A castored standing frame rests on a long rail at each side; we need 600 a year. Take the rail's middle as datum, y along it. At each end it meets a sloping steel plate, 50 mm wide, that climbs outward at 45° to a castor. At the rail's mid-height these plates' faces lie at y = ±440. A cross member 30 mm deep butts against the inner side from y = -135 to 25, top flush. Four bearers, 30 mm wide and 25 mm high, butt there too, 4 mm below the top, centred at y = -387, -150, 40 and 280. The deck lies level with the rail's top and must stay low, so nothing may hang more than 35 mm below it. Worst bending moment, near the cross member: 420 N m. The frame is used indoors and wiped down daily.

Rectangular tube gives flat sides for the butt welds and resists the twist that the cross member brings in. I choose 50 x 30 x 2 mm in S235: as wide as the end plates and as deep as the cross member. Its section modulus is about 2,860 mm³, so 420 N m gives 147 MPa, or about 160 MPa at the vent hole.

Both ends are sawn at 45°, which makes the rail 910 mm long on top and 850 mm underneath. Each end then lies flat on its sloping plate, which closes the tube without a cap. The only other work is a 6 mm hole in the middle of the underside. It lets hot air out while the closed tube is welded and coated, and it faces the floor, where cleaning water cannot stand in it. The rail is symmetrical end to end, so one piece fits left and right.

CAD program (FreeCAD, mm):

```python
"""Side rail."""

import FreeCAD as App
import Part
from FreeCAD import Vector

RAIL_W, RAIL_H, RAIL_WALL, RAIL_L = 50, 30, 2, 880
TUBE_R = 4  # corner of the rectangular tubes
RAIL_VENT = 6


def rounded_bar(w, h, r, length):
    """A bar along y, centred on the origin, with its long edges rounded."""
    bar = Part.makeBox(w, length, h, Vector(-w / 2, -length / 2, -h / 2))
    return bar.makeFillet(r, [e for e in bar.Edges if e.BoundBox.YLength > length / 2])


def box_tube(w, h, wall, length):
    outer = rounded_bar(w, h, TUBE_R, length)
    inner = rounded_bar(w - 2 * wall, h - 2 * wall, TUBE_R - wall, length)
    return outer.cut(inner)


rail = box_tube(RAIL_W, RAIL_H, RAIL_WALL, RAIL_L + 2 * RAIL_H)

# 45 degree mitres at both ends, the long side on top
low, high = RAIL_L / 2 - RAIL_H, RAIL_L / 2 + RAIL_H
outline = Part.makePolygon([
    Vector(-RAIL_W, -low, -RAIL_H),
    Vector(-RAIL_W, low, -RAIL_H),
    Vector(-RAIL_W, high, RAIL_H),
    Vector(-RAIL_W, -high, RAIL_H),
    Vector(-RAIL_W, -low, -RAIL_H),
])
rail = rail.common(Part.Face(outline).extrude(Vector(2 * RAIL_W, 0, 0)))

# vent in the bottom wall
rail = rail.cut(Part.makeCylinder(RAIL_VENT / 2, 2 * RAIL_WALL, Vector(0, 0, -RAIL_H / 2)))

result = rail
Part.show(result)
```
